This is the ring that keeps the front lens in a door viewer and forms its visible outside edge. Take z = 0 at the door's outer face, minus pointing outdoors.

The viewer's body has a flange with a male M22.5 x 0.5 thread from z -2.6 to 0, chamfered 0.3 mm at both ends. Its front face at z -2.6 has a recess 20.9 mm across and 0.2 mm deep. The lens has a rim 20.7 mm across from z -3.4 to -2.5, and ahead of that a 19.5 mm body. Rubber behind it pushes it outwards with about 65 N. Light comes in almost along the door from z -5.9 outwards, so stay behind that.

The ring lies on the door and may be 30 mm across. A fitter grips it while the room side is tightened to 2 N m. It sees rain. We need 100,000 a year.

The lens must be held without feeling the ring's tightening torque. So a step inside the ring seats on the flange's face at z -2.6, and the lip stops at z -3.4, exactly where the lens rim lies. The lip is 0.6 mm thick with a 19.7 mm opening and covers 0.5 mm of the rim. Under 65 N it shears at about 2 MPa.

It is turned from C360 brass tube in one chucking, then nickel plated and brushed. The parting blade leaves the conical front, from 26.5 mm across at the band to 20.8 mm at z -4, well behind the incoming light.

A 22.6 mm run-out, 1.1 mm long, lets the threading tool finish. That leaves 1.5 mm of thread, of which a little over two turns engage, so thread locker keeps it from turning in the fitter's hand. The thinnest wall, between the lens rim's seat and the cone, is 0.42 mm.

CAD program (CadQuery, mm):

```python
"""Bezel. Screws down until its step seats on the front of the barrel's flange."""

import cadquery as cq

FINE_EDGE = 0.1
HEAD_THREAD_D = 22.5
HEAD_FRONT = -2.6  # the flange bears on the door behind and seats the bezel in front
RECESS_Z = -2.4  # centres the objective and backs it against a push
LENS_PLAY = 0.1
OBJECTIVE_D = 19.5
RIM_D, RIM_T = 20.7, 0.9  # the O-rings press it against the bezel's lip
FLOAT = 0.1  # between objective and flange, so that the bezel's torque never reaches the glass
BEZEL_D, BEZEL_BAND = 26.5, 1.5
BEZEL_H, BEZEL_NOSE_D = 4, 20.8  # conical front
RUN_OUT_D, RUN_OUT_L = 22.6, 1.1
SEAM_D, SEAM_DEPTH = 23.2, 0.2  # the thread's flat lead-in
OBJECTIVE_Z = RECESS_Z - FLOAT
LIP_Z = OBJECTIVE_Z - RIM_T
RIM_SEAT_D, LIP_D = RIM_D + 2 * LENS_PLAY, OBJECTIVE_D + 2 * LENS_PLAY

# (diameter, z) around the section: up the outside, then down the bore
profile = [
    (LIP_D, -BEZEL_H),
    (BEZEL_NOSE_D, -BEZEL_H),
    (BEZEL_D, -BEZEL_BAND),
    (BEZEL_D, -FINE_EDGE),
    (BEZEL_D - 2 * FINE_EDGE, 0),
    (SEAM_D, 0),
    (HEAD_THREAD_D, -SEAM_DEPTH),
    (HEAD_THREAD_D, HEAD_FRONT + RUN_OUT_L),
    (RUN_OUT_D, HEAD_FRONT + RUN_OUT_L),
    (RUN_OUT_D, HEAD_FRONT),
    (RIM_SEAT_D, HEAD_FRONT),
    (RIM_SEAT_D, LIP_Z),
    (LIP_D, LIP_Z),
]

bezel = (
    cq.Workplane("XZ")
    .polyline([(d / 2, z) for d, z in profile])
    .close()
    .revolve(360, (0, 0), (0, 1))
)

result = bezel
```
